- Guides a thin control rod inside the tube of an eating arm, at each end of the tube.
- Rod: 6 mm, hard-anodised aluminium, sliding 10.4 mm to and fro at each bite. It pushes and pulls with up to 59 N and must be kept straight.
- Seat: a 12 mm bore in aluminium, up to 20 mm deep, with a shoulder at its inner end. Beyond the shoulder the bore is 11.2 mm at the end with the spring, and 7 mm at the other.
- A 3 mm pin, fitted after this part, enters each seat from the side, 4 mm from the shoulder. Its tip stops 4.9 mm from the axis.
- At one end a light spring presses on this part with up to 9 N, away from the shoulder.
- No lubrication after assembly. The bush must not creep out of its seat.
- 500 a year, two in each arm.

The rod runs dry on hard anodising, so I choose acetal, turned from bar. The bush is 8 mm long, which puts its middle at the pin when it sits on the shoulder.

The shoulder at the spring's end is narrow: it starts at 11.2 mm. Chamfers of 0.5 mm would leave a flat end 11.08 mm across, about 11.0 mm once pressed in. The chamfer would ride on the shoulder's edge and let the bush in about 0.1 mm too deep, which uses up the pin's 0.1 mm of clearance on the side of the groove away from the shoulder. The chamfers on the two outer edges are therefore only 0.2 mm; the flat end is 11.68 mm across, about 11.6 mm once pressed in, and bears on the shoulder.

Outside it measures 12.08 mm for a press fit in the 12 mm seat. Pressing closes the bore by about the same amount, so I bore it to 6.20 mm and expect 6.12 mm in place: 0.12 mm of play for the rod.

A press fit alone may relax in plastic. A groove 3.2 mm wide therefore takes the 3 mm pin and keeps the bush from creeping out. Its root is 9.4 mm across, so the pin's tip stays 0.2 mm clear and cannot squeeze the bore. Under the groove 1.6 mm of wall is left.

The groove runs all round, so the bush goes in at any angle.

The model, in CadQuery:

```python
"""Rod bush."""

import cadquery as cq

LEAD = 0.5  # lead-in of bores, spigots and shaft ends
OUTER_LEAD = 0.2  # on the bush's outer edges: its flat end must reach the seat's narrow shoulder
PRESS_PLASTIC = 0.08
ROD_D = 6
BUSH_PLAY = 0.12 + PRESS_PLASTIC  # pressing a bush in closes its bore by the interference
ROD_BUSH_D, ROD_BUSH_BORE, ROD_BUSH_L, ROD_BUSH_GROOVE = 12, ROD_D + BUSH_PLAY, 8, (9.4, 3.2)


def grooved_bush(bore, outside, length, at, groove):
    """A pressed plastic bush, with the groove in which a pin holds it."""
    radius, root, half = (outside + PRESS_PLASTIC) / 2, groove[0] / 2, groove[1] / 2
    ring = cq.Workplane("XY").workplane(offset=at).circle(radius + 1).circle(root).extrude(half, both=True)
    return (
        cq.Workplane("XY")
        .circle(radius)
        .circle(bore / 2)
        .extrude(length)
        .faces("<Z or >Z")
        .edges(cq.selectors.RadiusNthSelector(0))
        .chamfer(LEAD)
        .faces("<Z or >Z")
        .edges(cq.selectors.RadiusNthSelector(-1))
        .chamfer(OUTER_LEAD)
        .cut(ring)
    )


result = grooved_bush(ROD_BUSH_BORE, ROD_BUSH_D, ROD_BUSH_L, ROD_BUSH_L / 2, ROD_BUSH_GROOVE)
```
